Lower half of a slide-in battery pack for a small drone. Datum: the body's centre; y to the nose, z from the belly's outer face.

1. It slides in from the tail on a floor at z 1, through an opening 22.1 mm wide. The nose wall is at y 14.6, the tail face at −15.6.
2. It holds a pouch cell, 19 x 24 x 6 mm, with room for tape and a tenth of swelling.
3. A board 0.8 mm thick stands across the tail, faces y −11.1 and −11.9. On its tail side a USB socket, 7.5 x 2.45 mm, faces down. A lamp there shows at the tail, x −6, z 2.9.
4. A cover closes it for good; keep the joint below z 9.
5. The belly has a window 14 mm wide from the tail to y 0, for the USB plug and a thumb. A springy tongue has an eye 4.3 mm wide, y 1.2 to 3.8.
6. A thumb alone must free it.
7. 200,000 a year.

The pouch needs a stiff shell that a teenager can handle, and the cover needs a plastic that welds well. ABS does both. It is moulded as an open tray with 1 mm walls, parted at its rim.

Outside it is 21.8 mm wide, 0.15 mm a side less than the opening, and 30 mm long. Inside, 19.8 mm of width and 6.7 mm of depth leave the pouch 0.7 mm for tape and swelling. The rim is then at z 8.75.

A close-fitting opening in the floor takes the USB socket and, through it, locates the board's foot. A notch in the tail wall shows the lamp.

The catch underneath is 4 mm wide and 0.7 mm high. It enters the tongue's eye over a 30 degree slope and leaves over 55 degrees, so it should hold in flight but yield to a thumb, which is to be tested. Three square ribs in the belly's window give the thumb its grip; they end 0.1 mm inside the belly's face.

CAD program (CadQuery, mm):

```python
"""Battery case."""

import math
import cadquery as cq

DRAFT, FINE_DRAFT = 1, 0.6
BODY_HALF = 15.6
SHELL = 1
POUCH, SWELL = (19, 24, 6), 0.7  # the cell, and the room over it for its tape and a tenth of its thickness
CASE_WALL = 1
CASE_HALF = 10.9
CASE_BOTTOM, CASE_TAIL, CASE_NOSE = SHELL + 0.05, 0.1 - BODY_HALF, BODY_HALF - SHELL - 0.1
CASE_FLOOR = CASE_BOTTOM + CASE_WALL
CASE_TOP = CASE_FLOOR + POUCH[2] + SWELL
THIN_BOARD = 0.8
PACK_BOARD_Y = -11.1
CHARGE_LAMP = (-6, 2.9)
USB = (7.5, 2.45, 5)
THUMB_HALF = 7
THUMB_RIBS = (0, 2.2, 1, 3)
THUMB_RIB_Y = -6
CATCH_Y = 1.2
CATCH_HALF = 2
CATCH_HEIGHT = 0.7


def tan(degrees):
    return math.tan(math.radians(degrees))


case_width, case_length = 2 * CASE_HALF, CASE_NOSE - CASE_TAIL
case_middle = (CASE_TAIL + CASE_NOSE) / 2
case_plan = cq.Sketch().rect(case_width, case_length).vertices().fillet(0.9)
case_room = (
    cq.Workplane("XY", origin=(0, case_middle, CASE_TOP))
    .rect(case_width - 2 * CASE_WALL, case_length - 2 * CASE_WALL)
    .extrude(CASE_FLOOR - CASE_TOP, taper=FINE_DRAFT)
)
case = (
    cq.Workplane("XY", origin=(0, case_middle, CASE_TOP))
    .placeSketch(case_plan)
    .extrude(CASE_BOTTOM - CASE_TOP, taper=FINE_DRAFT)
    .cut(case_room)
)

# The opening for the charge socket, which holds the board's foot, and a notch in the tail for the charge lamp
board_face = PACK_BOARD_Y - THIN_BOARD
socket_opening = (
    cq.Workplane("XY", origin=(0, board_face - USB[1] / 2, CASE_BOTTOM))
    .rect(USB[0] + 0.2, USB[1] + 0.2)
    .extrude(CASE_WALL)
)
lamp_notch = (
    cq.Workplane("XY", origin=(CHARGE_LAMP[0], CASE_TAIL + (CASE_WALL + 0.3 - 1) / 2, CASE_BOTTOM))
    .rect(1.4, CASE_WALL + 0.3 + 1)
    .extrude(CHARGE_LAMP[1] + 0.7 - CASE_BOTTOM, taper=DRAFT)
)
case = case.cut(socket_opening).cut(lamp_notch)

# Square ribs stand in the belly's window, for a thumb or nail to push the pack out by
rib_plan = (
    cq.Sketch()
    .rarray(*THUMB_RIBS)
    .rect(2 * (THUMB_HALF - 1.5), 0.9)
    .reset()
    .vertices()
    .fillet(0.3)
)
ribs = (
    cq.Workplane("XY", origin=(0, THUMB_RIB_Y, CASE_BOTTOM))
    .placeSketch(rib_plan)
    .extrude(0.1 - CASE_BOTTOM, taper=DRAFT)
)

# The catch goes into the tongue's eye at 30 degrees, and leaves it at 55
low, heel = CASE_BOTTOM - CATCH_HEIGHT, CATCH_Y + CATCH_HEIGHT / tan(55)
catch = (
    cq.Workplane("YZ")
    .polyline([
        (CATCH_Y, CASE_BOTTOM),
        (heel, low),
        (heel + 0.6, low),
        (heel + 0.6 + CATCH_HEIGHT / tan(30), CASE_BOTTOM),
    ])
    .close()
    .extrude(CATCH_HALF, both=True)
)

result = case.union(ribs).union(catch)
```
